If a robot's elbow runs past its travel, this part meets a lug and stops it. It must be the first thing to give way, and be quick to replace.

Distances are from the mouth of its seat, outwards.

- Seat: a bore of 18 mm, 36 deep, in an iron casting. Its floor is 12 thick with an M6 thread through the middle.
- The lug pushes sideways, from 30 mm outwards.
- A polyurethane bush, 18 x 28 x 25 long, is stretched over the part and must stay at 23 to 48 mm.
- Room ends at 55 mm.
- The drive's peak torque, 1,020 N m at a radius of 100 mm, must not fold it.
- The seat bears 36 kN at the lug's edge. The part must fold below that and take up 240 J.
- 400 a year.

The load window is 1,020/0.1 = 10.2 kN to 36 kN at a 30 mm lever. A pin that fills the 18 mm seat, with a 6.6 mm bore for an M6 screw, folds at (18³ − 6.6³)/6 × 790 MPa = 730 N m, or 24 kN. That lies well inside. To take up 240 J it bends 240/730 = 0.33 rad, or 19°, so the steel must be tough as well as strong: 42CrMo4, quenched and tempered, since annealed bar falls far short of 790 MPa.

The pin is turned in two chuckings and blackened. It is 86 mm long, 36 in the seat and 50 outside. The shank is 17.98 mm, with a tapered end to find the bore. At 48 mm a head 22 across and 2 thick keeps the bush from working off, and is small enough for the bush to stretch over.

A screw down the middle holds the pin, its head sunk 7 mm in the end, out of the lug's way. The screw bends with the pin and is renewed too.

The part in CadQuery (millimetres):

```python
"""J3 stop pin."""

import cadquery as cq

CLEARANCE = {3: 3.4, 4: 4.5, 5: 5.5, 6: 6.6, 8: 9.0, 10: 11.0, 12: 13.5, 16: 18.0}
COUNTERBORE = {4: 8, 5: 10, 6: 11, 8: 14, 10: 18, 12: 20}
PLAY = 0.04  # the pin's shank is half of this under its bore
LEAD = 0.5  # lead-in chamfer
PIN_HEAD_T = 2


def stop_pin(d, seat, out, screw_size):
    """The seat's mouth on z = 0. out: from there to the pin's end."""
    shank = d - PLAY / 2
    head_d = d + 4
    neck = out - PIN_HEAD_T
    sunk = screw_size + 1
    profile = [
        (0, -seat),
        ((d - 2) / 2, -seat),
        (shank / 2, 1 - seat),
        (shank / 2, neck),
        (head_d / 2, neck),
        (head_d / 2, out - LEAD),
        (head_d / 2 - LEAD, out),
        (0, out),
    ]
    return (
        cq.Workplane("XZ")
        .polyline(profile)
        .close()
        .revolve(360, (0, 0), (0, 1))
        .faces(">Z")
        .workplane(origin=(0, 0, out))
        .cboreHole(CLEARANCE[screw_size], COUNTERBORE[screw_size], sunk)
    )


result = stop_pin(d=18, seat=36, out=50, screw_size=6)
```
